Two 6 kg batteries, each 77 × 181 × 167 mm high, stand in a steel box on a machine that shakes and drives over rough ground. Something soft must hold them on all sides and take up their tolerance.

The gap between battery and steel is 7.5 mm everywhere: at the walls before and behind them, at the outer ends, and under the strap across the top. The batteries are lowered in from above, past the pieces on the wall before them. The strap and the wall behind then come down past the batteries, with their own pieces on. Nothing must catch. Each battery has one piece on each of these four faces, eight in a machine, or 3,200 a year.

A jolt of 3 g presses a battery against one piece with 177 N. The two batteries stand end to end and touch, so a sideways jolt presses both against the piece at one outer end, with 353 N. The box is closed but can get damp.

One pad for all eight places keeps it simple. It is foam, 10 mm thick in a 7.5 mm gap, so it is squeezed by a quarter and still presses on a battery that is slightly small.

The pad is 120 mm long and 12 mm wide. Both ends slope down to 5 mm over a length of 15 mm. That is 2.5 mm less than the gap, so a battery coming down meets a ramp and not a step, whichever end is up. A pad that comes down past a battery leads with its lower ramp.

I cut the pads from 12 mm sheet on a steel-rule die, with the side profile as the outline. The ramps then come free with the cut. The pads are glued to the steel.

In a jolt, 177 N on about 105 × 12 mm is 0.14 MPa, and 353 N on an end pad is 0.28 MPa. That needs a firm foam, with closed cells so that it doesn't soak up the damp, and the grade is to be settled by test at the higher load.

The model, in CadQuery:

```python
"""Battery pad."""

import cadquery as cq

PAD_L = 120
PAD_W = 12
PAD_T = 10
PAD_RAMP = (15, 5)

pad = (
    cq.Workplane("XY")
    .polyline([
        (PAD_L / 2, 0),
        (PAD_L / 2, PAD_T - PAD_RAMP[1]),
        (PAD_L / 2 - PAD_RAMP[0], PAD_T),
        (-PAD_L / 2 + PAD_RAMP[0], PAD_T),
        (-PAD_L / 2, PAD_T - PAD_RAMP[1]),
        (-PAD_L / 2, 0),
    ])
    .close()
    .extrude(PAD_W)
)

result = pad
```
